This insert forms the jet of a lawn sprinkler: 30 to 45 L/min at 4 bar, thrown at least 12 m, with the near ground watered too. It pushes into a socket from the front. Depths are behind the socket's rim plane, x and y from the jet's axis. Each section joins a circle on the axis to a smaller one at (13.8, -0.6). The mouth has radii of 9.3 and 6.0 mm to 3 mm deep. The guide, to 7 mm, has 8.25 and 4.35 mm, but there the tangents to the smaller circle start from a third one, of 6.45 mm at (0, 1.5). The seat, to 10.3 mm, has 5.47 and 3.27 mm and must be sealed. An M4 screw comes from above at x = 0. Its tip stands 5.7 mm over the axis and 0.7 mm in front of the rim plane, its shank leaning 25° forward, and it traps the insert against about 108 N at 6.9 bar. Crews swap inserts in the field with a small blade. They stand in full sun. 200,000 a year.

Two openings share the water. A round bore of 5.2 mm gives the long jet, and a 3.2 mm square port in the ear waters near ground. Together they have 31.5 mm², which at 28.3 m/s passes 53 L/min at 4 bar before losses. The bore's inlet is flared, and the jet leaves a short spout set back behind the rim.

I mould it in ASA, which stands sunlight and takes colour, drawn along the jet.

The plug guides the insert with 0.05 mm of play. Behind it a lip 1 mm thick and 3 mm long grips the seat by 0.03 mm a side and seals; the pressure inside also pushes it outward. Sealing on this small section keeps the thrust down to 108 N.

A pad at the top of the rim, cut to a saddle round the screw, bears that thrust. For removal, a slot at the bottom is open from behind and leaves a bridge 1.5 mm thick for the blade. It lies well away from the loaded pad.

The part in CadQuery (millimetres):

```python
"""Nozzle. Drawn along its jet, the rim on z = 0; the plug guides it, and the thin lip behind seals."""

from math import acos, atan2, cos, degrees, radians, sin
import cadquery as cq

DRAFT = 0.009  # half a degree, as a slope
TAPER = degrees(DRAFT)
TRAJECTORY, NOZZLE_AT = 25, cq.Vector(-3, -17.3, 17.1)
JET = cq.Plane(NOZZLE_AT, xDir=(1, 0, 0), normal=(0, -cos(radians(TRAJECTORY)), sin(radians(TRAJECTORY))))
NOZZLE_R, NOZZLE_BORE, SIDE_PORT, EAR, EAR_R = 8.2, 5.2, 3.2, cq.Vector(13.8, -0.6), 4.3
EAR_Z = -3
SPOUT_Z = -3.2
PLUG_Z = -7
LIP_Z = -10
LIP_R = 5.5
LIP_EAR_R = 3.3
LIP_T = 1
MOUTH_R = 9.4
MARK_TURN = 52
PRY_TURN = 260  # under the nozzle, clear of the wall that ties its ear to the range screw
SCREW_AT = cq.Vector(NOZZLE_AT.x, -15.5, 22.6)
SCREW_D = 4


def polar(radius, angle):
    return cq.Vector(radius * cos(radians(angle)), radius * sin(radians(angle)))


def bearing(way):
    return degrees(atan2(way.y, way.x))


def level(z):
    return cq.Workplane("XY", origin=(0, 0, z))


def turned(*points):
    """A half section in (radius, height), revolved about the jet."""
    return cq.Workplane("XZ").polyline(points).close().revolve(360, (0, 0), (0, 1))


def teardrop(z, a, ra, b, rb):
    """Two circles and their tangents."""
    way, flare = bearing(b - a), degrees(acos((ra - rb) / (b - a).Length))
    start = a + polar(ra, way + flare)
    tangent = b + polar(rb, way - flare)
    return (
        level(z)
        .moveTo(start.x, start.y)
        .threePointArc(a + polar(ra, way + 180), a + polar(ra, way - flare))
        .lineTo(tangent.x, tangent.y)
        .threePointArc(b + polar(rb, way), b + polar(rb, way + flare))
        .close()
    )


def lip(z, grow=0):
    """The section of the lip behind the nozzle; only this much of the nozzle is under pressure."""
    return teardrop(z, cq.Vector(0, 0), LIP_R + grow, EAR, LIP_EAR_R + grow)


def pry_slot():
    """It is open from behind and leaves a bridge in the rim, under which a blade hooks."""
    return level(PLUG_Z).polarArray(NOZZLE_R, PRY_TURN, 360, 1).rect(3, 2.6).extrude(-PLUG_Z - 1.5, taper=1)


floor, bore = PLUG_Z + 1.5, NOZZLE_BORE / 2

body = lip(PLUG_Z).extrude(LIP_Z - PLUG_Z).faces("<Z").edges().chamfer(0.3)

# the round barrel and the ear that carries the side port
body = body.union(level(EAR_Z).circle(NOZZLE_R).extrude(PLUG_Z - EAR_Z, taper=TAPER))
body = body.union(
    teardrop(EAR_Z, cq.Vector(0, 1.5), 6.4, EAR, EAR_R).extrude(PLUG_Z - EAR_Z, taper=TAPER)
)

# the rim, hollow down to the floor
rim = cq.Sketch().circle(NOZZLE_R - 0.1).push([(NOZZLE_R + 0.4, 0)]).rect(2, 10, mode="s").reset()
body = body.union(level(EAR_Z).placeSketch(rim).extrude(-EAR_Z, taper=1))
hollow = cq.Sketch().circle(NOZZLE_R - 1.25).push([(NOZZLE_R - 0.8, 0)]).rect(2, 10, mode="s").reset()
body = body.cut(level(0).placeSketch(hollow).extrude(floor, taper=1))

# pad behind the range screw
body = body.union(
    level(floor).center(0, NOZZLE_R - 1.4).rect(SCREW_D + 0.6, 1.6).extrude(-floor, taper=1)
)

# a tab on the pad widens the screw's seat
tab = (
    cq.Sketch()
    .push([(0, NOZZLE_R)])
    .rect(SCREW_D + 1.8, 3.2)
    .reset()
    .circle(MOUTH_R - 0.3, mode="i")
)
body = body.union(level(EAR_Z).placeSketch(tab).extrude(0.5 - EAR_Z, taper=1))

# nib
nib_at = polar(NOZZLE_R - 1.1, -62) + cq.Vector(0, 0, floor)
body = body.union(cq.Workplane(obj=cq.Solid.makeCone(0.8, 0.7, -floor, nib_at, cq.Vector(0, 0, 1))))

# raised mark beside the pad
body = body.union(
    level(floor).polarArray(NOZZLE_R - 1.25, MARK_TURN, 360, 1).rect(1, 2.6).extrude(-floor - 1.5, taper=1)
)

body = body.cut(pry_slot())
body = body.cut(lip(LIP_Z, -LIP_T).extrude(PLUG_Z - LIP_Z, taper=1))
body = body.cut(
    teardrop(PLUG_Z, cq.Vector(10.4, -0.5), 2.2, EAR, 2.2).extrude(EAR_Z - 1.5 - PLUG_Z, taper=1)
)

# the spout and its bore
body = body.union(turned((0, floor), (bore + 1.1, floor), (bore + 0.9, SPOUT_Z), (0, SPOUT_Z)))
body = body.cut(
    turned((0, PLUG_Z), (bore + 1, PLUG_Z), (bore + 0.05, floor), (bore, SPOUT_Z), (0, SPOUT_Z))
)

# the side port
body = body.cut(level(0).center(EAR.x - 0.3, EAR.y).rect(SIDE_PORT, SIDE_PORT).extrude(PLUG_Z))

# the saddle that bears on the range screw
screw = cq.Workplane("XY", origin=SCREW_AT).cylinder(12, SCREW_D / 2 + 0.05).val()
body = body.cut(cq.Workplane(obj=JET.toLocalCoords(screw)))

result = body
```
